Design the bottom plate of a driverless tractor's welded body, which closes it against mud and spray and carries no equipment; 25 are needed a year. Measured from the centreline and forward from the rear axle, it fits between side plates at x = ±244 mm, a rear wall at y = −194 mm whose corners have a 12 mm inside radius, and a front wall at y = 1,004 mm. Two motors' terminals at x = ±145, y = 92 mm, 160 mm above it, must be reached by hand from below through a removable, sealed 412 mm square cover centred at y = 140 mm, held by eight M6 screws spaced evenly round a 376 mm square, and a 6 mm lead in a 20 mm grommet passes at each of x = ±215, y = 700 mm.

This plate closes the body and ties its walls together, so 4 mm S235 is enough, laser-cut flat and welded in along its edges. The rear corners get a 12.5 mm radius to sit inside the wall's bends.

For the terminals I cut a 340 mm square opening with 25 mm corners, centred under the cover. It leaves a 36 mm sealing land all round, and both hands fit through. M6 threads in 4 mm plate would be short, so eight 8 mm holes take the pilots of weld nuts on the inside, where they stay clear of the seal.

Two 20 mm holes take the grommets. Water will still get in, so a 12 mm drain sits near each corner. These don't empty the square opening: the cover's upper face lies 6 mm below the floor's, by 4 mm of plate and 2 mm of squeezed seal, so up to 0.7 litres stays on it. I therefore ask the cover's designer for a 12 mm drain in it at x = 0, y = 290 mm. There it lies 20 mm inside the opening's front edge, clear of the seal and not under the terminals, and this plate needs no change for it. The outline and the wide openings get a 0.4 mm edge break, because people reach through them.

The model, in build123d:

```python
"""Floor."""

import math
from build123d import *

PILOT = {6: 8, 8: 10.5, 10: 12.5, 12: 14.8}  # holes for the pilots of weld nuts, DIN 929
EDGE_BREAK = 0.4  # ground round the large sheets and tube ends that a hand can reach; small pieces are tumbled
FINGER_HOLE = 10  # a finger gets into wider openings, so their edges are broken too where they lie open


def pair(u, v):
    return [(u, v), (-u, v)]


BODY_HALF = 250
PLATE = 6
FLOOR_T = 4
INSIDE = BODY_HALF - PLATE
WALL_Y = -200
WALL_BEND = 12
STEP_Y = 1010
BELLY_Y, BELLY_OPENING, BELLY_LAP = 140, 340, 36  # under the traction motors' terminals
BELLY_SCREWS = [(i * (BELLY_OPENING + BELLY_LAP) / 2, BELLY_Y + k * (BELLY_OPENING + BELLY_LAP) / 2) for i in (-1, 0, 1) for k in (-1, 0, 1) if i or k]
FLANK_WAYS, LEAD_HOLE_D = pair(215, 700), 20  # the flank scanners' leads rise through floor and shelf


def contour(*points, mode=Mode.ADD):
    """A closed outline. A third number rounds that corner; a negative one chamfers it."""
    if sum(a[0] * b[1] - b[0] * a[1] for a, b in zip(points, points[1:] + points[:1])) < 0:
        points = points[::-1]
    ends = []
    for before, here, after in zip(points[-1:] + points[:-1], points, points[1:] + points[:1]):
        tip, size = Vector(*here[:2]), here[2] if len(here) > 2 else 0
        back, on = (Vector(*before[:2]) - tip).normalized(), (Vector(*after[:2]) - tip).normalized()
        half = math.acos(max(-1, min(1, back.dot(on)))) / 2
        reach = size / math.tan(half) if size > 0 else -size
        crown = tip + (back + on).normalized() * (size / math.sin(half) - size) if size > 0 else None
        ends.append((tip + back * reach, crown, tip + on * reach))
    with BuildLine() as line:
        for (start, crown, end), following in zip(ends, ends[1:] + ends[:1]):
            if crown is not None:
                ThreePointArc(start, crown, end)
            for a, b in [(end, following[0])] + [(start, end)] * (crown is None):
                if (a - b).length > 1e-6:
                    Line(a, b)
    make_face(line.edges(), mode=mode)


def window(centre, width, height, r, mode=Mode.SUBTRACT):
    with Locations(centre):
        RectangleRounded(width, height, r, mode=mode)


def holes(d, centres=((0, 0),), mode=Mode.SUBTRACT):
    with Locations(*centres):
        Circle(d / 2, mode=mode)


def skins(sheet):
    """The faces of a sheet's two sides: its two largest flats, and all that run on from them through the bends."""
    faces = {face: set(face.edges()) for face in sheet.faces()}
    found = list(sheet.faces().filter_by(GeomType.PLANE).sort_by(SortBy.AREA)[-2:])
    for here in found:
        found += [face for face, edges in faces.items() if face not in found and any(here.normal_at(e @ 0.5).dot(face.normal_at(e @ 0.5)) > 0.9999 for e in edges & faces[here])]
    return found


def cut_edges(faces, openings=False):
    """The edges of the outline of those faces, and with openings also those round their wider holes."""
    wires = [face.outer_wire() for face in faces] + [wire for face in faces for wire in face.inner_wires() if openings and wire.length > math.pi * FINGER_HOLE]
    edges = [edge for wire in wires for edge in wire.edges()]
    return [edge for edge in edges if edges.count(edge) == 1]


def break_edges(piece, size, sides=skins, openings=False):
    """Chamfers the outline of the open piece on both of its sides; with a size of 0 it stays as it is cut."""
    if size:
        chamfer(cut_edges(sides(piece.part), openings), size)


broken = EDGE_BREAK

rear = WALL_Y + PLATE
with BuildPart() as floor:
    with BuildSketch():
        contour((-INSIDE, rear, WALL_BEND + 0.5), (INSIDE, rear, WALL_BEND + 0.5), (INSIDE, STEP_Y - PLATE), (-INSIDE, STEP_Y - PLATE))
        holes(12, pair(200, -140) + pair(200, 900))  # drains
        window((0, BELLY_Y), BELLY_OPENING, BELLY_OPENING, 25)
        holes(PILOT[6], BELLY_SCREWS)
        holes(LEAD_HOLE_D, FLANK_WAYS)
    extrude(amount=FLOOR_T)
    break_edges(floor, broken, openings=True)

result = floor.part
```
